Design the cooler for a solid state relay that switches a 5.2 A heater. At a drop of about 1.2 V it gives off some 6 W, in slow-moving air inside a housing.

Requirements, from the relay's centre:
- The relay's base is 60 x 45. Two M4 x 10 screws, 47.6 apart along its length, pass through 3 mm of relay base.
- Its cables leave at the two short ends, which must stay open.
- The cooler stands on a 1.5 mm steel floor, held from below by two M4 x 8 screws, 30 apart across the relay's length.
- These screws lie under the relay and must not touch it.
- Floor space: 120 across the relay by 80 along it.
- 300 a year.

Six watts in still air calls for area, and a stock extruded profile in 6063 gives it cheaply: saw to 70 mm, drill four holes, tap them M4.

The profile is 100 wide with an 8 mm base. Four fins stand at each side, 2 thick and 22 high, running along the relay. The 51 mm channel between them takes the 45 mm relay with 3 mm to spare each side, and its ends stay open for the cables. The fins' sides add 8 × 2 × 22 × 70 = 24,600 mm² of surface; the relay's temperature is still to be tested.

The base's thickness comes from the screws. Those from the floor enter 6.5 mm and stop 1.5 mm short of the relay, and the relay's own screws get 7 mm of thread. All four holes go right through, so the taps have free run-out.

CAD program (CadQuery, mm):

```python
"""Heat sink."""

import cadquery as cq

SINK_W = 100
SINK_L = 70
SINK_BASE = 8
SINK_H = 30
SINK_SCREWS = 30
FIN_T, FIN_PITCH, FINS = 2, 7.5, 4
RELAY_SCREWS = 47.6
STAND = (True, True, False)

RELAY_AT = [(-RELAY_SCREWS / 2, 0), (RELAY_SCREWS / 2, 0)]
SINK_FOOT_AT = [(0, -SINK_SCREWS / 2), (0, SINK_SCREWS / 2)]
FINS_AT = [(0, side * ((SINK_W - FIN_T) / 2 - k * FIN_PITCH)) for side in (-1, 1) for k in range(FINS)]

sink = (
    cq.Workplane("XY")
    .box(SINK_L, SINK_W, SINK_BASE, centered=STAND)
    .pushPoints(FINS_AT)
    .box(SINK_L, FIN_T, SINK_H, centered=STAND)
    .faces("<Z")
    .workplane(origin=(0, 0, 0))
    .pushPoints(RELAY_AT + SINK_FOOT_AT)
    .hole(4)
)

result = sink
```
